Your part holds the moving end of the robot's cable carrier and hangs on a support arm beside the lift carriage. Datum: the centre of four M6 threads in the front face of the carrier's end link; x rearward, y outward, z up.

The threads are at y ±25, z ±7. The link is 68 deep, 100 wide and 30 high, with its upright edges rounded to 3 mm, and opens upward at z +15. From there the harness bends inward, with 30 mm inside radius about y −74, z +15.

The support arm is a 12 mm plate with its rear face at x −4. It ends at y −98, where it spans z +86 to +173, and is free to fasten to back to y −165.

The folded forearm sweeps through above the link, from z +100 to +180, as far in as y −86. It must not touch.

Load 100 N any way; 60 a year.

The link's face and the support arm's rear face are 4 mm apart, so a 4 mm sheet fits between them and can be screwed to one and welded to the other. It is S235, laser cut, bent and painted.

Round the link the sheet is a channel, 102 mm inside, which leaves 1 mm each side of the link. Its cheeks are 46 mm deep at the top and 36 at the bottom, and stiffen the web. They stand clear of the link, which its four screws keep square. The inner cheek ends at z +22, where the harness bends over it with 6 mm to spare.

From there the web runs inward and up, and overlaps the support arm by 64 mm. A notch open to the outside, from z +86 to +197 and in to y −94, lets the forearm through: 14 mm free below it, 17 above and 8 at its inner edge. Above the notch the web goes on to a folded lip.

CAD program (build123d, mm):

```python
"""Carrier bracket."""

import math
from collections import namedtuple
from functools import cache
from build123d import *

PITCH = {3: 0.5, 4: 0.7, 5: 0.8, 6: 1, 8: 1.25, 10: 1.5, 12: 1.75, 14: 2, 16: 2, 20: 2.5}
CLEARANCE = {3: 3.4, 4: 4.5, 5: 5.5, 6: 6.6, 8: 9, 10: 11, 12: 13.5, 16: 17}
COUNTERBORE = {8: (15, 9), 12: (20, 13)}  # across and deep, for ISO 4762 heads
COUNTERSINK = 2.24  # of the thread's diameter, ISO 10642
CARRIER = (68, 100)
BRACKET_T, BRACKET_Z0, BRACKET_Z1, BRACKET_CHEEK_Z, BRACKET_LIP = 4, 1597, 1889, 1660, (36, 46)
BRACKET_WEB_Y, BRACKET_NOTCH_Y, BRACKET_NOTCH_Z = 310, 378, (1724, 1835)  # the folded forearm passes through the notch, clear to 150 degrees
CARRIER_Y = 472
MOVING_END_Z = 1653
END_LINK = 30
CARRIER_SCREWS = (14, 50)
UP = (0, 0, 1)
FRONT = (-1, 0, 0)
FAR = (0, 1, 0)
UNDER = (Align.CENTER, Align.CENTER, Align.MAX)


def corners(dx, dy, x=0, y=0):
    return [(x + i * dx / 2, y + j * dy / 2) for i in (-1, 1) for j in (-1, 1)]


def face(origin, out, x_dir):
    return Plane(origin=origin, z_dir=out, x_dir=x_dir)


def top(z):
    return Plane.XY.offset(z)


Holes = namedtuple("Holes", "face points kind size depth blind pitch", defaults=(False, None))


def tap_drill(holes):
    """The core hole under a thread: diameter and depth."""
    pitch = holes.pitch or PITCH[holes.size]
    return math.ceil(round(10 * (holes.size - pitch), 6)) / 10, holes.depth + 3 * pitch * holes.blind


def ream_drill(holes):
    """The hole that a reamer finishes: diameter and depth."""
    return round(holes.size - 0.2, 1), holes.depth + 0.5 * holes.blind


def drill(*sets):
    """Cuts these sets of holes in the part that is being built."""
    for holes in sets:
        d = CLEARANCE[holes.size] if holes.kind in ("counterbore", "countersink") else holes.size
        with Locations(holes.face), Locations(*holes.points):
            Cylinder(d / 2, holes.depth, align=UNDER, mode=Mode.SUBTRACT)
            if holes.kind in ("tap", "ream") and holes.blind:
                core, depth = tap_drill(holes) if holes.kind == "tap" else ream_drill(holes)
                Cylinder(core / 2, depth, align=UNDER, mode=Mode.SUBTRACT)
            if holes.kind == "counterbore":
                across, deep = COUNTERBORE[holes.size]
                Cylinder(across / 2, deep, align=UNDER, mode=Mode.SUBTRACT)
            if holes.kind == "countersink":
                r = COUNTERSINK * holes.size / 2
                Cone(d / 2, r, r - d / 2, align=UNDER, mode=Mode.SUBTRACT)


def folded(path, t, r):
    """The section of a sheet t thick whose middle follows path, bent to the inside radius r."""
    with BuildSketch() as section:
        with BuildLine():
            FilletPolyline(*path, radius=r + t / 2)
        trace(line_width=t)
    return section.sketch


BRACKET_START, BRACKET_END = (CARRIER_Y + side * (CARRIER[1] / 2 + 1 + BRACKET_T) for side in (-1, 1))


def carrier_screws(end_z):
    """(z, y) of the four screws of one end of the carrier."""
    return corners(*CARRIER_SCREWS, end_z - END_LINK / 2, CARRIER_Y)


@cache
def make_carrier_bracket():
    """Holds the carrier's moving end; the back of its web lies on x = 0. The harness leaves over its inner cheek, below the forearm. y and z are the robot's: the brief's datum lies at x = 0, y = 472, z = 1638."""
    t, (low, high), y0, y1, (z0, z1) = BRACKET_T, BRACKET_LIP, BRACKET_START, BRACKET_END, BRACKET_NOTCH_Z
    relief, shoulder = BRACKET_CHEEK_Z + 2 * t, BRACKET_Z1 - 4 * t
    with BuildPart() as bracket:
        extrude(top(BRACKET_Z0) * folded([(high, y0 + t / 2), (-t / 2, y0 + t / 2), (-t / 2, y1 - t / 2), (high, y1 - t / 2)], t, t), BRACKET_CHEEK_Z - BRACKET_Z0, dir=UP)
        with BuildSketch(Plane.XZ):
            Polygon((low, BRACKET_Z0), (high, BRACKET_Z0), (high, BRACKET_CHEEK_Z), align=None)
        extrude(amount=-y1, mode=Mode.SUBTRACT)
        with BuildSketch(Plane.YZ):
            Polygon((BRACKET_WEB_Y, relief), (y0 + 2 * t, relief), (y0 + 2 * t, BRACKET_CHEEK_Z), (y1 - 2 * t, BRACKET_CHEEK_Z), (y1 - 2 * t, z0), (BRACKET_NOTCH_Y, z0), (BRACKET_NOTCH_Y, z1),
                    (y1, z1), (y1, shoulder), (y0 - 2 * t, shoulder), (BRACKET_WEB_Y, z1), align=None)
        extrude(amount=-t)
        extrude(Plane.XZ.offset(-y0) * folded([(-t / 2, shoulder), (-t / 2, BRACKET_Z1 - t / 2), (low, BRACKET_Z1 - t / 2)], t, t), y1 - y0, dir=FAR)
        drill(Holes(face((-t, 0, 0), FRONT, UP), carrier_screws(MOVING_END_Z), "plain", CLEARANCE[6], t))
    return bracket.part


result = make_carrier_bracket()
```
